- Underside of a shielding socket for SFP modules; it also latches the module.
- Datum: underside, middle of the mouth; y runs back, z up.
- Module: slides at z = 0.25 with 0.4 of upward play. Its triangular latch post is 0.65 high, its holding shoulder 2.5 behind the mouth. It needs a triangular opening 3.2 wide, whose sides would meet at y = 5.7; with corners rounded to 0.25 it ends at y = 5.4. The module's release lever presses the latch down.
- Socket walls: 14.5 over their outsides. Catches 3.5 wide lean outward from z = 2.2 to 4.0 at y = 7.5, 18.5, 29.5. Legs with 1.8 shoulders pass at x = -7.1, y = 11.8, 21.8, 31.8 and x = 7.1, y = 16.8, 26.8.
- A spring sleeve wraps the outside to y = 4.5 and needs flat sides there. Underneath, it leaves the middle 6.4 open for the latch.
- A connector starts at y = 38.4.
- Free room below: 0.77 at y = 4.8.
- Hold 90 N outward; repeated swaps. 200,000 a year.

The latch decides the metal: 0.25 mm phosphor bronze in spring temper, stamped in a progressive die from plated strip.

A tongue 5.2 mm wide is freed by two slits, 10 mm long. It rises 2 degrees, so its window stands 0.24 mm proud and partly follows a module lifted by its play. A resting module's post bends it down by 0.89 mm. Over 7.65 mm of lever the root sees 3 x 110,000 x 0.25 x 0.89 / (2 x 7.65²) = 630 MPa, which soft bronze would not survive. The front lip turns down 30 degrees to lead the post in.

The window's straight edge lies 0.15 mm ahead of the post's shoulder. Beside it, two 1 mm strips carry 90 N at 180 MPa in tension.

The sides rise 5 mm, with openings for the catches, and 8.7 mm over the first 5 mm to back the sleeve. Slots 2.2 mm wide clear the legs. At 34.5 mm long, the floor stops short of the connector.

CAD program (CadQuery, mm):

```python
"""Cage floor."""

from math import cos, radians, sin, tan
import cadquery as cq

BORE_W = 14
BORE_H = 8.95
BORE_L = 48.8
CAGE_T = 0.25
CAGE_W, CAGE_H = BORE_W + 2 * CAGE_T, BORE_H + 2 * CAGE_T
REAR_Y = BORE_L + CAGE_T / 2
LEG_SHOULDER = 1.8
SIDE_LEGS = {-1: [REAR_Y - d for d in (37.1, 27.1, 17.1, 7.1)], 1: [REAR_Y - d for d in (32.1, 22.1, 12.1, 2.1)]}  # SFP host pattern
FLOOR_L, FLOOR_R, FLAP_H, FLAP_PLAY = 34.5, 0.5, 5, 0.02
WALL_FOOT = CAGE_T + FLOOR_R  # the walls stand this high over the floor's bends
FLAP_X = CAGE_W / 2 + FLAP_PLAY + CAGE_T / 2
CHEEK_L, CHEEK_H = 5, CAGE_H - WALL_FOOT  # the flaps are taller under the collar
LEG_SLOT = (LEG_SHOULDER + 0.4, 6.5, 1.2)  # length, inner end and top of the floor's slots for the legs
CLASPS_Y = (7.5, 18.5, 29.5)
CLASP_W = 3.5
CLASP_L = 1.8
CLASP_Z = 2.2
CLASP_PLAY = 0.05
CLASP_WINDOW = (CLASP_W + 2 * CLASP_PLAY, CLASP_L + 2 * CLASP_PLAY)
LATCH_W, LATCH_SLIT, LATCH_LIP, LATCH_DROP = 5.2, 0.5, 1.3, 30
LATCH_RISE = 2
LATCH_L, LATCH_KINK, LATCH_R = 10, 9.25, 1
POST_Y, CATCH_W, CATCH_PLAY, CATCH_SIDE, CATCH_END = 2.5, 3.2, 0.15, 2.7, 5.7  # window for the SFP module's latch post, whose shoulder is 2.5 behind the mouth
CATCH = [(-CATCH_W / 2, CATCH_SIDE), (-CATCH_W / 2, POST_Y - CATCH_PLAY), (CATCH_W / 2, POST_Y - CATCH_PLAY), (CATCH_W / 2, CATCH_SIDE), (0, CATCH_END)]


def bent(workplane, path, t, r):
    """Section of a strip of thickness t along its middle line, with inside radius r at each bend."""
    points = [cq.Vector(*p) for p in path]
    ways = [(b - a).normalized() for a, b in zip(points, points[1:])]
    # ends of the straight runs, each with its direction
    line = [(points[0], ways[0])]
    for corner, a, b in zip(points[1:], ways, ways[1:]):
        setback = (r + t / 2) * tan(a.getAngle(b) / 2)
        line += [(corner - a * setback, a), (corner + b * setback, b)]
    line.append((points[-1], ways[-1]))
    # out along one side of the strip and back along the other
    sides = [[p + cq.Vector(-d.y, d.x) * (s * t / 2) for p, d in line[::s]] for s in (1, -1)]
    section = workplane.moveTo(sides[1][-1].x, sides[1][-1].y)
    for start, *bends, end in sides:
        section = section.lineTo(start.x, start.y)
        for a, b in zip(bends[::2], bends[1::2]):
            section = section.lineTo(a.x, a.y).tangentArcPoint((b.x, b.y), relative=False)
        section = section.lineTo(end.x, end.y)
    return section.close()


t = CAGE_T
floor = cq.Workplane("XY")
for height, length in ((FLAP_H, FLOOR_L), (CHEEK_H, CHEEK_L)):
    path = [(-FLAP_X, height), (-FLAP_X, t / 2), (FLAP_X, t / 2), (FLAP_X, height)]
    channel = bent(cq.Workplane("XZ"), path, t, FLOOR_R).extrude(-length)
    floor = floor.union(channel) if floor.solids().size() else channel

# latch tongue between two round-ended slits, with a lead-in lip and the window that holds the module's post
floor = floor.cut(cq.Workplane("XY").rect(LATCH_W, 2 * LATCH_L).extrude(t))
floor = floor.cut(
    cq.Workplane("XY")
    .rarray(LATCH_W + LATCH_SLIT, 1, 2, 1)
    .slot2D(2 * LATCH_L, LATCH_SLIT, 90)
    .extrude(t)
)
crest = t / 2 + (LATCH_KINK - LATCH_LIP) * tan(radians(LATCH_RISE))
lip = (LATCH_LIP * (1 - cos(radians(LATCH_DROP))), crest - LATCH_LIP * sin(radians(LATCH_DROP)))
tongue = bent(
    cq.Workplane("YZ", origin=(-LATCH_W / 2, 0, 0)),
    [lip, (LATCH_LIP, crest), (LATCH_KINK, t / 2), (LATCH_L, t / 2)],
    t,
    LATCH_R,
).extrude(LATCH_W)
catch = (
    cq.Workplane("XY", origin=(0, 0, -crest - t))
    .polyline(CATCH)
    .close()
    .extrude(2 * (crest + t))
    .edges("|Z")
    .fillet(t)
)
floor = floor.union(tongue).cut(catch)

for side, ys in SIDE_LEGS.items():
    slots = (
        cq.Workplane("XY")
        .pushPoints([(side * (LEG_SLOT[1] + CAGE_W) / 2, y) for y in ys if y < FLOOR_L])
        .box(CAGE_W - LEG_SLOT[1], LEG_SLOT[0], LEG_SLOT[2], centered=(True, True, False))
    )
    floor = floor.cut(slots)

windows = (
    cq.Workplane("XY", origin=(0, 0, CLASP_Z))
    .pushPoints([(0, y) for y in CLASPS_Y])
    .box(2 * CAGE_W, *CLASP_WINDOW, centered=(True, True, False))
)
floor = floor.cut(windows)

result = floor
```
